A small shaft carries an optical encoder's glass disc and couples it rigidly to a motor shaft. Datum: the motor shaft's rear end face, rearward positive.

- Motor shaft: 1:10 taper socket, 7.5 mm deep, whose cone would be 7.8 mm across at the end face; a 60° centre, 8.8 mm across, takes away its first 0.95 mm. Beyond is an M3 thread, in a hole drilled to 14.3 mm from the end face
- It must lock at any angle, and come free again without a pull on bearings or disc
- Two bearings 8 x 16 x 5, from 3.3 to 8.3 and from 8.8 to 13.8 mm. Their inner rings are pressed together by a wave washer in a 0.6 mm gap in front, backed by an E-clip for a 6 mm groove, 0.7 mm thick
- Behind the bearings, the fixed housing has a lip of 14 mm bore, which ends at 15 mm
- Glass disc: 7.6 mm bore, front face at 16.9 mm, to be shifted for centring before it is bonded
- Axial room ends at 20 mm, without the screw's head
- Up to 3000 rpm, 100 °C
- 12,000 a year

Everything is round and must run true, so the shaft is turned from bar, with taper and journal cut in one holding. Stainless 303 machines well and won't shed rust near the disc.

The shaft is hollow, and a long M3 screw through it draws the taper in. A taper locks at any angle, but 1:10 also sticks. The bore is therefore 3.3 mm: it passes the M3 screw and is the tapping size for M4. With the screw out, an M4 screw in the rear 6 mm of thread pushes on a loose pin and frees the taper. The pin is 2.4 mm thick and 28 mm long, so that it passes the M3 thread and stands on the bottom of its hole; one that filled the bore would crush the thread's mouth.

The plug enters 7 mm, half a millimetre short of the socket's floor. The 8 mm journal ends at a 10.4 mm collar, which stops the rear inner ring. A 15 mm flange behind it gives the glass a broad seat, and clears the housing's lip by 0.6 mm. The 7 mm pilot leaves 0.3 mm all round for centring. At the clip's groove the wall is still 1.35 mm.

The model, in build123d:

```python
"""Encoder shaft. Hollow for the screw that draws its taper into the motor's shaft, at whatever angle puts the disc in phase with the motor's poles.

Z runs to the rear from the taper's tip, which lies 7 mm in front of the motor shaft's end face.
A size that ends in _AT is a distance behind the motor's mounting face, which lies 175.5 mm in front of that end face.
"""

from build123d import *

HIGH = (Align.CENTER, Align.CENTER, Align.MAX)
PITCH = {2: 0.4, 2.5: 0.45, 3: 0.5, 4: 0.7, 5: 0.8, 6: 1}
ENCODER_BEARING, BEARING_SHIM = (8, 16, 5), (16, 14, 0.5)  # a shim parts the outer rings, so that the preload goes through the balls
SHAFT_END_AT = 175.5
TAPER = 1 / 10
TAPER_D = 7.8
TAPER_L = 7
SHIELD_END_AT = 180
REAR_SPIGOT_L = 5
STAY_T = 0.3
ENCODER_AT = SHIELD_END_AT + REAR_SPIGOT_L + STAY_T
ENCODER_BOSS_L = 6.5
ENCODER_SHAFT_AT = SHAFT_END_AT - TAPER_L
ENCODER_BEARING_AT, ENCODER_BEARING_STEP = ENCODER_AT - ENCODER_BOSS_L, ENCODER_BEARING[2] + BEARING_SHIM[2]
JACK_M, JACK_THREAD = 4, 6  # with the taper screw out, a screw in this thread bears on a pin in the bore and frees the taper
E_CLIP_D, E_CLIP_T, E_GROOVE_W, ENCODER_WAVE_GAP = 6, 0.7, 0.8, 0.6
PAD_TOP, DETECTOR_T, SENSOR_H, READ_GAP = 5, 0.8, 0.9, 0.4
CODE_DISC_AT = ENCODER_AT + PAD_TOP + DETECTOR_T + SENSOR_H + READ_GAP
DISC_SEAT_D, DISC_SEAT_T, DISC_PILOT_D, DISC_PILOT_L, ENCODER_COLLAR_D = 15, 1.3, 7, 1.2, 10.4


def tap_drill(m):
    return round(m - PITCH[m], 2)


def outline(points, plane=Plane.XY):
    """A sketch through corners (a, b); a third number rounds that corner."""
    with BuildSketch(plane) as sketch:
        Polygon(*[p[:2] for p in points], align=None)
        for a, b, radius in (p for p in points if len(p) == 3):
            fillet(sketch.vertices().sort_by_distance((a, b, 0))[0], radius)
    return sketch.sketch


def section(points):
    """A half section through (radius, z), to be revolved."""
    return outline(points, Plane.XZ)


JOURNAL_FROM = ENCODER_BEARING_AT - ENCODER_SHAFT_AT
JOURNAL_TO, DISC_SEAT = JOURNAL_FROM + ENCODER_BEARING_STEP + ENCODER_BEARING[2], CODE_DISC_AT - ENCODER_SHAFT_AT
E_GROOVE = JOURNAL_FROM - ENCODER_WAVE_GAP - E_CLIP_T
ENCODER_SHAFT_L, TAPER_TIP_D = DISC_SEAT + DISC_PILOT_L, TAPER_D - TAPER * TAPER_L
ENCODER_JOURNAL = [(TAPER_TIP_D / 2 - 0.3, 0), ((TAPER_TIP_D + 0.3 * TAPER) / 2, 0.3), (ENCODER_BEARING[0] / 2, (ENCODER_BEARING[0] - TAPER_TIP_D) / TAPER),
                   (ENCODER_BEARING[0] / 2, JOURNAL_TO), (ENCODER_COLLAR_D / 2, JOURNAL_TO),
                   (ENCODER_COLLAR_D / 2, DISC_SEAT - DISC_SEAT_T), (DISC_SEAT_D / 2, DISC_SEAT - DISC_SEAT_T), (DISC_SEAT_D / 2, DISC_SEAT)]

bore = tap_drill(JACK_M) / 2
with BuildPart() as shaft:
    revolve(section([(bore, 0), *ENCODER_JOURNAL, (DISC_PILOT_D / 2, DISC_SEAT), (DISC_PILOT_D / 2, ENCODER_SHAFT_L), (bore, ENCODER_SHAFT_L)]), Axis.Z)
    revolve(section([(E_CLIP_D / 2, E_GROOVE), (DISC_SEAT_D, E_GROOVE), (DISC_SEAT_D, E_GROOVE + E_GROOVE_W), (E_CLIP_D / 2, E_GROOVE + E_GROOVE_W)]), Axis.Z, mode=Mode.SUBTRACT)
    with Locations((0, 0, ENCODER_SHAFT_L)):
        Cylinder(JACK_M / 2, JACK_THREAD, align=HIGH, mode=Mode.SUBTRACT)

result = shaft.part
```
